We need something to keep a small motor's steel can from touching the copper of the circuit board behind it. Take the centre of the can's rear face as datum. The can is 17 mm across. A 4 mm bearing boss stands 0.8 mm out of its middle and enters a 4.6 mm hole in the board. Two solder tags, 1 x 0.3 mm in section and 1.8 mm long, stand 5.5 mm either side of the centre and pass through the board, which is 0.8 mm thick. The board can sit up to 0.4 mm behind the can, but the tags must still project far enough to solder. Supply is 6 V at most; the air reaches 50 °C and the tags are soldered with the part in place. It must stay put while the motor is handled. Quantity: 100,000 a year.

At 6 V almost any unbroken film insulates, so handling and thickness decide. I use self-adhesive PET film, 0.25 mm thick, die cut. It sticks to the motor before assembly and cannot slip when the board goes on.

The thickness leaves 1.8 - 0.25 - 0.8 = 0.75 mm of each tag above the far side of the board for solder. The disc is 17 mm across, the same as the can, so the rear face is covered out to its edge.

The middle hole is 4.6 mm, 0.3 mm clear of the bearing boss all round. Each tag has a round 1.5 mm hole, which is simpler to cut than a slot and leaves over 2 mm of film to the edge and to the middle hole. PET softens at soldering heat, so the joints must be made quickly.

The model, in CadQuery:

```python
"""Motor insulator. Self-adhesive washer that keeps the motor's can off the board's copper."""

import cadquery as cq

MOTOR_D = 17
MOTOR_TAG_Y = 5.5
INSULATOR_T, INSULATOR_HOLE = 0.25, 1.5
BOARD_HOLE = 4.6

result = (
    cq.Workplane("XY")
    .circle(MOTOR_D / 2)
    .circle(BOARD_HOLE / 2)
    .pushPoints([(0, -MOTOR_TAG_Y), (0, MOTOR_TAG_Y)])
    .circle(INSULATOR_HOLE / 2)
    .extrude(INSULATOR_T)
)
```
